We need the bearing carrier for a road-wheel arm on a tracked beach robot. The arm is a 10 mm steel plate with a 30 mm hole, and your part stands square in it. Take the plate's inboard face as datum; the part starts flush there and runs outboard.

It turns on a 20 mm pin, which leaves 70.3 mm for it between the flanges of two plain bushes. These are bought: 23 mm outside, 15 mm long in the bore, with flanges 30 mm across, one from each end. The arm swings 16 degrees. The worst radial load on either bush is 1.1 kN, and the wheel's load acts 65 mm from the datum. Stay within 35 mm of the pin's axis, as the damper, this arm's wheel and that of the arm ahead pass outside that. Expect wet sand and salt. We build 160 a year.

The two bushes must line up over 70 mm, so I want one bore made in one chucking. That points to a turned piece, in S355 so that it welds to the arm plate. The bore is 23 mm right through, and the length is 70 mm, which leaves 0.3 mm of end play on the pin.

With the bushes at the far ends, the wheel's load at 65 mm falls over the outer one instead of overhanging it. At 1.1 kN a bush sees 1,100 / (20 × 15) = 3.7 MPa.

A spigot 29.8 mm across and 10 mm long fills the plate's hole. Behind it the body steps up to 34 mm, and this shoulder sets the boss square against the plate before welding. The weld round the shoulder draws in the inner bush's seat, so turn the bore to 22.7 mm and ream it to 23 H7 right through after welding; the model shows it reamed. The 34 mm body leaves a 5.5 mm wall and, inside its 1 mm chamfer, a full seat for the 30 mm flange. Small chamfers at the bore lead the bushes in.

The model, in build123d:

```python
"""Pivot boss."""

import math
from build123d import *

ARM_T = 10
BOSS_L = 70
BOSS_SPIGOT = 30
BUSH = (20, 23, 16.5, 30, 1.5)  # bore, outside, length, flange, flange thickness


def outline(points, plane=Plane.XY):
    """A sketch through corners (u, v), or (u, v, radius) where they are rounded."""
    runs = []
    for before, here, after in zip([points[-1], *points], points, [*points[1:], points[0]]):
        p = Vector(*here[:2])
        if len(here) > 2 and here[2]:
            a, b = (Vector(*before[:2]) - p).normalized(), (Vector(*after[:2]) - p).normalized()
            half, r = math.acos(a.dot(b)) / 2, here[2]
            runs.append([p + a * (r / math.tan(half)), p + (a + b).normalized() * (r / math.sin(half) - r), p + b * (r / math.tan(half))])
        else:
            runs.append([p])
    edges = []
    for run, following in zip(runs, [*runs[1:], runs[0]]):
        if len(run) > 1:
            edges.append(Edge.make_three_point_arc(*run))
        if (following[0] - run[-1]).length > 1e-6:
            edges.append(Edge.make_line(run[-1], following[0]))
    return plane * Face(Wire(edges))


def chamfered(profile):
    """A lathe profile of (diameter, z) or (diameter, z, chamfer) as plain (radius, z) corners."""
    corners = []
    for before, here, after in zip([profile[-1], *profile], profile, [*profile[1:], profile[0]]):
        p = Vector(here[0] / 2, here[1])
        ends = [p + (Vector(q[0] / 2, q[1]) - p).normalized() * here[2] for q in (before, after)] if len(here) > 2 else [p]
        corners += [(q.X, q.Y) for q in ends]
    return corners


def turned(profile):
    return outline(chamfered(profile), Plane.XZ)


PIVOT_BOSS = [(BUSH[1], 0, 0.5), (BOSS_SPIGOT - 0.2, 0, 0.5), (BOSS_SPIGOT - 0.2, ARM_T), (34, ARM_T), (34, BOSS_L, 1), (BUSH[1], BOSS_L, 0.5)]
profile = PIVOT_BOSS

with BuildPart() as piece:
    revolve(turned(profile), Axis.Z)

result = piece.part
```
